A toggle tool needs a frame pivot that can shift its link by at least 0.5 mm over half a turn, to take up wear. Heights count from the mid-plane. The back frame plate has a 9.0 mm hole from −5.6 to −2.6 mm, the front one a 6.0 mm hole on the same axis from 2.6 to 5.6 mm, and the link's 7.5 mm eye fills −2.5 to 2.5 mm. A 2 mm wheel lies on the front plate and turns the pin; its bore is 6.1 mm with a flat 2.45 mm from the axis. A retaining ring for a 5 mm groove, 0.7 mm thick, keeps the wheel on. The link pushes with 5.5 kN. We build 50,000 tools a year.

An offset of 0.3 mm moves the link by 0.6 mm over half a turn. The diameters fall from back to front: an 8.94 mm journal, a 7.44 mm eccentric and a 5.94 mm journal. Even on its low side the eccentric stands 3.42 mm from the axis, outside the front journal's 2.97 mm, so the pin slides in from behind in one piece. A 12 mm head stops it there.

The link tries to turn the pin with 5.5 kN × 0.3 mm = 1.65 Nm. A flat 2.4 mm from the axis passes this to the wheel; it runs out through the tip, so the wheel drops straight on. The ring's groove starts 0.3 mm above the wheel.

The material is 16MnCr5, case hardened: a hard surface for the journals over a tough core. The blank is headed with its steps and its groove rolled, the eccentric and flat are milled, and the journals are ground after hardening.

CAD program (OpenSCAD, mm):

```openscad
// Eccentric pin.

$fn = 96;

T = 2.5;       // jaw and link plates
SIDE_T = 3;    // frame and handle plates
PLAY = 0.1;    // beside plates and round rivets
FIT = 0.06;    // in the pivots
INNER = T + PLAY;  // inner faces of frame and handle plates
OUTER = INNER + SIDE_T;
PIVOT_HOLE = 6;
PIVOT_D = PIVOT_HOLE - FIT;
CLIP_T = 0.7;
CLIP_PLAY = 0.05;
CLIP_Z = OUTER + 0.3;  // the end play takes up the tolerance of the plates
CLIP_GROOVE = 5;
WHEEL_T = 2;
ECCENTRIC = 0.3;
ECCENTRIC_HOLE = 7.5;
JOURNAL_HOLE = 9;
FLAT = 2.4;
ECCENTRIC_HEAD = [12, 1.5];  // diameter, height
ECCENTRIC_TIP = 10;
FILLET = 0.5;  // rims of head and tip
eps = 0.01;

// Points of a quarter circle, counterclockwise from angle start.
function arc(centre, r, start) =
    let (n = $fn / 4)
    [for (i = [0 : n]) centre + r * [cos(start + 90 * i / n), sin(start + 90 * i / n)]];

function pin_head(head) =
    let (r = head[0] / 2, bottom = -OUTER - head[1])
    concat(
        [[0, bottom]],
        arc([r - FILLET, bottom + FILLET], FILLET, -90),
        [[r, -OUTER]]
    );

function pin_tip(z, tip) =
    let (r = PIVOT_D / 2, groove = CLIP_GROOVE / 2, top = z + CLIP_T + CLIP_PLAY)
    concat(
        [[r, z], [groove, z], [groove, top], [r, top]],
        arc([r - FILLET, tip - FILLET], FILLET, 0),
        [[0, tip]]
    );

// A round piece from corners [radius, z], from the axis to the axis.
module turned(profile) {
    rotate_extrude() polygon(profile);
}

journal = (JOURNAL_HOLE - FIT) / 2;

module pin() {
    turned(concat(
        pin_head(ECCENTRIC_HEAD),
        [[journal, -OUTER], [journal, -INNER], [PIVOT_D / 2, -INNER]],
        pin_tip(CLIP_Z + WHEEL_T, ECCENTRIC_TIP)
    ));
}

module eccentric() {
    translate([ECCENTRIC, 0, -INNER - eps])
        cylinder(d = ECCENTRIC_HOLE - FIT, h = INNER + T + eps);
}

module flat() {
    translate([FLAT, -PIVOT_D / 2, OUTER - PLAY])
        cube([PIVOT_D, PIVOT_D, ECCENTRIC_TIP]);
}

difference() {
    union() {
        pin();
        eccentric();
    }
    flat();
}
```
